- Tensions a robot's track by lifting its top run on two rollers.
- Datum: the midpoint between the two sprocket axles, on the side plate's outer face; y along, z up.
- Rollers: 24 across, 7 wide, bore 8, on M8 screws with 15 mm spacers. Their axes are at y ±148, their middles 30.5 out from the plate. They must travel from z 42.4 to 67.4.
- The plate has M5 threads at y ±15, z 33.
- An M6 jack screw pushes up at y 0, 6.5 out from the plate. Its head travels from z 1 to 26.
- Button heads 2.2 high stand on the plate between y ±82 and ±150, at the rollers' height.
- A 300 N track pull, bent by up to 19°, presses each roller down with about 100 N.
- Grit and water; 40 a year.

Two rollers 296 mm apart must rise together on one jack screw, so the part is a single bar with a foot in the middle. It is milled from 12 mm 6061 and anodised against the wet.

Two slots, 5.5 mm wide with 25 mm of travel, guide it on the M5 screws and clamp it once set. The 44 mm wide foot reaches 7 mm below the slots' lower centres, down to the jack.

The arms are cut back by 3 mm behind, which clears the 2.2 mm screw heads on the plate. That leaves 9 × 14 mm. Where the relief begins, 119 mm from the roller, 100 N gives 11,900 N mm, and 11,900 / (9 × 14² / 6) = 40 MPa, which is low for this alloy. The roller screws go straight into M8 threads in the arms. The foot's inner corners have the cutter's 6.5 mm radius.

The model, in build123d:

```python
"""Tension yoke, drawn 11.4 above its lowest place.

x runs along the robot, y up and z out from the side plate's outer face. The origin is 80 below the brief's datum, so y here is the brief's z + 80.
"""

import math
from collections import namedtuple
from functools import cache
from build123d import *

def polar(radius, angle, centre=(0, 0)):
    return centre[0] + radius * math.cos(math.radians(angle)), centre[1] + radius * math.sin(math.radians(angle))


AXLE_Z = 80
CUTTER_R = 6.5
Toothing = namedtuple("Toothing", "pitch cord height root tip gap gap_depth gap_corner")  # ISO 17396 belts and their pulleys' gaps of 50 degrees
T20 = Toothing(20, 1.43, 5, 10.15, 6.5, 12.6, 6, 3.1)
WHEEL_TEETH = 21
WHEEL_R = WHEEL_TEETH * T20.pitch / math.tau
RIB_H = 11
RIB_R = WHEEL_R - T20.cord - RIB_H
TENSION_Y = 148
TENSION_ROLLER = (8, 24, 7)
YOKE_LIFT = 11.4
YOKE_TRAVEL = 25
TENSION_Z = AXLE_Z + RIB_R - TENSION_ROLLER[1] / 2 + YOKE_LIFT
YOKE_T, YOKE_RELIEF, YOKE_FOOT_W, YOKE_EDGE = 12, 3, 44, 7
YOKE_SCREWS = [(s * 15, 113) for s in (1, -1)]
UP = (Align.CENTER, Align.CENTER, Align.MIN)


def wraps(*circles):
    """The arcs of the convex outline round circles (x, y, radius), anticlockwise: circle, first angle, turn, next circle."""
    def leave(now, angle):
        ways = [((math.degrees(math.atan2(c[1] - now[1], c[0] - now[0]) - math.acos((now[2] - c[2]) / gap)) - angle) % 360, c)
                for c in circles if (gap := math.dist(now[:2], c[:2])) > abs(now[2] - c[2])]
        return min(ways)
    now = max(circles, key=lambda c: polar(c[2], 1, c)[0] + polar(c[2], 1, c)[1] * math.tan(math.radians(1)))
    turn, now = leave(now, 1)
    angle, total, arcs = 1 + turn, 0, []
    while total < 359.99:
        turn, following = leave(now, angle)
        arcs.append((now, angle, turn, following))
        angle, total, now = angle + turn, total + turn, following
    return arcs


def hull(*circles):
    """The convex outline round circles (x, y, radius)."""
    edges = []
    for now, angle, turn, following in wraps(*circles):
        edges.append(Edge.make_three_point_arc(*(polar(now[2], angle + f * turn, now) for f in (0, 0.5, 1))))
        edges.append(Edge.make_line(polar(now[2], angle + turn, now), polar(following[2], angle + turn, following)))
    return Face(Wire(edges))


def ears(places, radius=4.5):
    return [(x, y, radius) for x, y in places]


def rounded_box(x0, x1, y0, y1, radius=CUTTER_R):
    return hull(*ears([(x0 + radius, y0 + radius), (x1 - radius, y0 + radius), (x1 - radius, y1 - radius), (x0 + radius, y1 - radius)], radius))


def on(z, places):
    return Locations([(x, y, z) for x, y in places])


TENSION_AXLES = [(s * TENSION_Y, TENSION_Z) for s in (1, -1)]
YOKE_SLOTS = [ears([(y, z + YOKE_LIFT), (y, z + YOKE_LIFT - YOKE_TRAVEL)], 2.75) for y, z in YOKE_SCREWS]
YOKE_FOOT_Z, YOKE_PAD_W = YOKE_SLOTS[0][1][1] - YOKE_EDGE, YOKE_FOOT_W + 2 * CUTTER_R + 1


def yoke_outline():
    """A bar from roller to roller, on a foot for the jack screw."""
    with BuildSketch() as outline:
        add(hull(*ears(TENSION_AXLES, YOKE_EDGE)))
        add(rounded_box(-YOKE_FOOT_W / 2, YOKE_FOOT_W / 2, YOKE_FOOT_Z, TENSION_Z, 4))
        fillet([v for v in outline.vertices() if abs(v.X) < YOKE_FOOT_W and v.Y > YOKE_FOOT_Z + 5], CUTTER_R)
    return outline.face()


@cache
def make_tension_yoke():  # its arms stand clear of the screw heads on the side plate
    with BuildPart() as yoke:
        extrude(yoke_outline(), YOKE_T, dir=(0, 0, 1))
        with on(0, [(s * (YOKE_PAD_W / 2 + TENSION_Y / 2), TENSION_Z) for s in (1, -1)]):
            Box(TENSION_Y, 4 * YOKE_EDGE, YOKE_RELIEF, align=UP, mode=Mode.SUBTRACT)
        extrude([hull(*slot) for slot in YOKE_SLOTS], YOKE_T, mode=Mode.SUBTRACT)
        with on(YOKE_T, TENSION_AXLES):
            Hole(TENSION_ROLLER[0] / 2)
    return yoke.part


result = make_tension_yoke()
```
